Beside each track wheel of a robot, a pulley on the same hub drives the narrow belt of a flipper. We need 600 a year.

Measure along the axle from the belt's middle, outward positive.

1. The belt is 28 mm wide. Its cords must run at a radius of 66 mm, 2 mm outside its inner face. Half-round ribs of 3.5 mm radius are centred on that face, 18 to a turn. A ridge 8 mm wide and 5 mm high runs along its middle.
2. The hub is 42 mm in diameter. Three 8 mm sleeves, at a radius of 27 mm, drive the pulley and end at +1.
3. A spacer bears on the inner side at −13. Washers of 15 mm bear on the outer side at +1, under M5 cap screws.
4. The flipper's plate passes at +15 without touching.
5. The motor's peak is 15 N m. Mud and water get everywhere.

Acetal needs no grease or coating in mud, and turns and mills quickly from rod. The load is small: 15 N m on three sleeves at 27 mm is 185 N each, or 1.7 MPa on 8 × 14 mm of hole.

The belt fixes the rim: 128 mm in diameter, with 18 grooves of 4 mm radius, half a millimetre more than the ribs. A middle groove, 9 mm wide and 5.5 mm deep, guides the ridge.

The rim is 26 mm wide, but the screws must bear at +1. A recess of 72 mm diameter and 12 mm depth brings them there. Their heads then end at about +7; on the rim's outer face they would stand out to +19 and hit the flipper's plate.

Six spokes of 5 and 6 mm join rim and hub, with a round boss at each sleeve. The windows between them save mass and let mud out.

CAD program (build123d, mm):

```python
"""Flipper pulley."""

import math
from build123d import *

WHEEL_R = 66
WHEEL_TEETH = 18
RIB_R, RIDGE_W, RIDGE_H = 3.5, 8, 5
CORD_T = 1
CORD_COVER = 1.5
BELT_T = CORD_T + 2 * CORD_COVER
RIM_R = WHEEL_R - BELT_T / 2
PULLEY_W = 26
WHEEL_BOLT_R = 27
WHEEL_HOLLOW = 56.5
HUB_D = 42
PULLEY_DISH = (72, 12)
SLEEVE_HOLE = 8.1
LEAD_IN = 0.5
X = Vector(1, 0, 0)
Z = Vector(0, 0, 1)
CUT = Mode.SUBTRACT
DOWN = (Align.CENTER, Align.CENTER, Align.MAX)


def facing(point, out, x=None):
    """A place whose Z points along out."""
    return Plane(point, x_dir=x, z_dir=out).location


def polar(r, degrees):
    return r * math.cos(math.radians(degrees)), r * math.sin(math.radians(degrees))


def outline(*corners):
    """A polygon; a third number rounds that corner."""
    with BuildSketch(mode=Mode.PRIVATE) as sketch:
        points = [c[:2] for c in corners]
        turning = sum(a[0] * b[1] - a[1] * b[0] for a, b in zip(points, points[1:] + points[:1]))
        Polygon(*(points if turning > 0 else points[::-1]), align=None)
        for u, v, radius in (c for c in corners if len(c) == 3 and c[2]):
            fillet(sketch.vertices().sort_by_distance((u, v, 0))[0], radius)
    return sketch.sketch


def wraps(circles):
    """A taut band goes anticlockwise round circles (u, v, r). For each, the angle at which it arrives and how far it wraps, in degrees."""
    leaves = [math.degrees(math.atan2(v1 - v0, u1 - u0) - math.acos((r0 - r1) / math.hypot(u1 - u0, v1 - v0)))
              for (u0, v0, r0), (u1, v1, r1) in zip(circles, circles[1:] + circles[:1])]
    return [(arrive % 360, (leave - arrive) % 360) for arrive, leave in zip(leaves[-1:] + leaves, leaves)]


def band(circles, more=0):
    """What that band encloses, with every radius larger by more."""
    arcs = [[Vector(u, v) + Vector(polar(r + more, arrive + share * wrap)) for share in (0, 0.5, 1)] for (u, v, r), (arrive, wrap) in zip(circles, wraps(circles))]
    with BuildSketch(mode=Mode.PRIVATE) as sketch:
        with BuildLine():
            for arc, following in zip(arcs, arcs[1:] + arcs[:1]):
                ThreePointArc(*arc)
                Line(arc[-1], following[0])
        make_face()
    return sketch.sketch


def loop(r0, r1, span):
    """A band round two circles; the second lies span along X."""
    return band([(0, 0, r0), (span, 0, r1)])


def drilled(points, out, d, depth, mouth=0):
    """Holes into a face that looks along out; mouth is the width of a 90 degree chamfer or countersink."""
    with Locations(*[facing(p, out) for p in points]):
        Cylinder(d / 2, depth, align=DOWN, mode=CUT)
        if mouth:
            Cone(d / 2, d / 2 + mouth, mouth, align=DOWN, mode=CUT)


def turned(*profile, axis=Z, mode=Mode.ADD):
    """Revolves corners (radius, length along the axis)."""
    with BuildSketch(Plane((0, 0, 0), x_dir=X, z_dir=X.cross(axis)), mode=Mode.PRIVATE) as sketch:
        add(outline(*profile))
    revolve(sketch.sketch, axis=Axis((0, 0, 0), axis), mode=mode)


def stepped(start, *steps, axis=Z, mode=Mode.ADD, edge=LEAD_IN):
    """A shaft, or with CUT a bore, of steps (diameter, end), with a lead-in at both ends."""
    lead, profile, z = edge if mode == CUT else -edge, [], start
    for d, end in steps:
        profile = profile[:-1] + [(d / 2, end)] if profile and profile[-1][0] == d / 2 else profile + [(d / 2, z), (d / 2, end)]
        z = end
    first, last = profile[0][0], profile[-1][0]
    turned((0, start), (first + lead, start), (first, start + edge), *profile[1:-1], (last, z - edge), (last + lead, z), (0, z), axis=axis, mode=mode)


def toothed_rim(r, teeth, width):
    """A wheel with grooves for a belt's ribs and ridge."""
    groove = RIDGE_W / 2 + 0.5
    stepped(-width / 2, (2 * r, -groove), (2 * (r - RIDGE_H) - 1, groove), (2 * r, width / 2))
    with PolarLocations(r, teeth):
        Cylinder(RIB_R + 0.5, width, mode=CUT)


WHEEL_BOLTS = [polar(WHEEL_BOLT_R, 120 * k) for k in range(3)]


def spoked_wheel(width):
    toothed_rim(RIM_R, WHEEL_TEETH, width)
    stepped(-width / 2, (HUB_D + 0.05, width / 2), mode=CUT)
    with BuildSketch(mode=Mode.PRIVATE) as windows:
        Circle(WHEEL_HOLLOW)
        Circle(25.5, mode=CUT)
        with PolarLocations(40, 3):
            Rectangle(40, 6, mode=CUT)
        with PolarLocations(40, 3, start_angle=60):
            Rectangle(40, 5, mode=CUT)
        with PolarLocations(WHEEL_BOLT_R, 3):
            add(loop(7.5, 2.8, 16), mode=CUT)
        fillet([v for v in windows.vertices() if not 26 < math.hypot(v.X, v.Y) < WHEEL_HOLLOW - 2], 6.5)
    extrude(windows.sketch, amount=width, both=True, mode=CUT)
    drilled([(*p, width / 2) for p in WHEEL_BOLTS], Z, SLEEVE_HOLE, width)


with BuildPart() as part:
    spoked_wheel(PULLEY_W)
    drilled([(0, 0, PULLEY_W / 2)], Z, *PULLEY_DISH)

result = part.part
```
